When a walking machine brakes its motors, surplus energy ends as heat in a resistor inside the back module, just above a lithium battery. The resistor and its thermostat need a mount that soaks up this heat.

Datum: the module's centre line and the lower pair of mounting holes.
- Mounting: four ceramic spacers, 8 mm long with 3.2 mm bores, over M3 threads at 32 mm to each side, at heights 0 and 44 mm.
- Resistor: foot 50 x 29 mm, 30 g, two 3.3 mm holes 39.7 mm apart across and 21.4 mm in height.
- Thermostat: opens at 70 C, base 17 mm across, two M3 holes 24 mm apart.
- Room: 40 mm to each side; from 25 mm below the datum to 60 mm above.
- Heat: 190 W for seconds. If the switch sticks on, the resistor's 6.8 ohm stay on the battery, 29.6 V nominal and about 24 V when empty, and the thermostat must open within 30 s.

One per machine, 100 a year.

The mount has to be small enough to warm the thermostat quickly, yet hold enough heat for normal braking. A 76 x 56 x 1.5 mm aluminium plate, cut in to a width of 52 mm between the spacers, weighs 14 g and stores about 12 J/K; the resistor adds 27. At 190 W they warm by almost 5 K a second, which allows 10 s of braking from 20 C. A stuck switch gives less: 29.6 V on 6.8 ohm make 129 W, so 20 to 70 C takes about 15 s, plus the thermostat's lag. An empty battery's 24 V make only 85 W and take 23 s, which leaves 7 s for the lag. A full plate 3 mm thick would take 34 s, and miss the 30 s even without the lag. Thermal paste under both feet keeps the lag short; it is still to be timed on the first plate, at 24 V.

Resistor and thermostat share the plate, 26 mm apart between centres, which leaves 3 mm between their feet. Aluminium evens out the temperature between them.

Four 3.4 mm corner holes sit on the spacers, 6 mm in from the edges. The back module's designer is asked for M3 x 12 screws here, which take 2.5 mm of thread behind the spacers; 16 mm ones would stand 1.5 mm out of the 5 mm back plate, toward the wearer. The four component holes are tapped M3 right through, so no nuts are needed behind, where only 8 mm are free. Their three turns of thread are enough for parts this light.

Laser-cut 6061 is drilled, tapped and tumbled. It stays bare, because nothing wears it.

CAD program (FreeCAD, mm):

```python
"""Resistor plate. Stores the heat of braking, and warms the thermostat that cuts the resistor off if its switch sticks on.

x = 0 is the centre line and y runs up; the lower pair of mounting holes, the brief's datum, lies at y = 1490.
Resistor and thermostat sit on the face z = 0, the spacers on the face z = 1.5.
"""

import FreeCAD as App
import Part
from FreeCAD import Vector

CLEAR = {2: 2.4, 2.5: 2.9, 3: 3.4, 4: 4.5, 5: 5.5, 6: 6.6, 8: 9}
RESISTOR_HOLES = [(-19.85, -10.7), (19.85, 10.7)]
RESISTOR_Z = 1522
HOT_PLATE = (76, 1484, 1540)
HOT_PLATE_T = 1.5  # thin, so that an empty battery too warms it to 70 C in time
HOT_WAIST, HOT_PAD = 26, 12  # half the width between the spacers, just clear of the resistor's foot; height left at each spacer
THERMOSTAT_EARS = (32, 24, 0.7)
THERMOSTAT_Z = 1496


def oblong(x0, x1, y0, y1, radius):
    """A slab of the plate's thickness with rounded upright edges."""
    box = Part.makeBox(x1 - x0, y1 - y0, HOT_PLATE_T, Vector(x0, y0, 0))
    upright = [e for e in box.Edges if abs(e.CenterOfMass.z - HOT_PLATE_T / 2) < 1e-6]
    return box.makeFillet(radius, upright)


def drill(points, diameter):
    return [Part.makeCylinder(diameter / 2, HOT_PLATE_T, Vector(x, y, 0)) for x, y in points]


RESISTOR_SCREWS = [(x, RESISTOR_Z - z) for x, z in RESISTOR_HOLES]
THERMOSTAT_SCREWS = [(way * THERMOSTAT_EARS[1] / 2, THERMOSTAT_Z) for way in (-1, 1)]
HOT_SCREWS = [(way * (HOT_PLATE[0] / 2 - 6), z) for way in (-1, 1) for z in (HOT_PLATE[1] + 6, HOT_PLATE[2] - 6)]

width, bottom, top = HOT_PLATE
plate = oblong(-width / 2, width / 2, bottom, top, 6)
for x0, x1 in ((-width / 2 - 6, -HOT_WAIST), (HOT_WAIST, width / 2 + 6)):  # less metal to warm
    plate = plate.cut(oblong(x0, x1, bottom + HOT_PAD, top - HOT_PAD, 4))
plate = plate.cut(drill(HOT_SCREWS, CLEAR[3]))
plate = plate.cut(drill(RESISTOR_SCREWS + THERMOSTAT_SCREWS, 3))

result = plate.removeSplitter()
Part.show(result)
```
